An outgoing cable has to be joined to the foot of a fuse clip in a 400 A panel switch. The part lies on that foot, which is flat over a width of 34 mm between its upturned sides. Measured from the foot's centre, two M5 screws stand 8 mm to either side along the cable's direction, and the flat ends 14 mm away at both ends. The screws rise 11.8 mm above the foot and must still take a 1 mm washer and a 4.7 mm nut. The cable's lug, for 240 mm², is held by an M10 bolt and needs 22 mm free between the bolt's axis and the clip's edge. Keep the full section near 3 A/mm². The panel is dry and indoors; output is 9,000 a year.

The clip's foot sets the width: at 34 mm the plate fills the flat and gets the largest contact area. With 4 mm thickness the section is 136 mm², so 400 A makes 2.9 A/mm²; 3 mm would give 3.9. The screws could take up to 6 mm, but the extra copper isn't needed.

The M10 hole, 11 mm wide, sits 36 mm from the centre, which is the clip's edge at 14 mm plus the lug's 22 mm. The plate runs 12.5 mm past it, leaving 7 mm of metal beyond the hole. At the other end it stops at 14 mm, where the flat ends.

A flat outline with three holes suits blanking from copper strip. The corners are rounded at 2 mm. Tin keeps both joint faces from oxidising.

CAD program (OpenSCAD, mm):

```openscad
// Bottom terminal.

$fn = 96;
eps = 0.01;

fix_hole = 5.5;
fix_pitch = 16;
clip_l = 28;
stud_y = 36;
tail_end = 48.5;
stud_hole = 11;
bottom_tail = [34, 4, -clip_l / 2];  // width, thickness, start

module rounded_rectangle(size, r) {
    offset(r = r)
        translate([-size[0] / 2 + r, r])
            square([size[0] - 2 * r, size[1] - 2 * r]);
}

module terminal(width, thickness, start) {
    difference() {
        linear_extrude(height = thickness)
            translate([0, start])
                rounded_rectangle([width, tail_end - start], thickness / 2);

        for (y = [-fix_pitch / 2, fix_pitch / 2])
            translate([0, y, -eps])
                cylinder(d = fix_hole, h = thickness + 2 * eps);

        translate([0, stud_y, -eps])
            cylinder(d = stud_hole, h = thickness + 2 * eps);
    }
}

terminal(bottom_tail[0], bottom_tail[1], bottom_tail[2]);
```
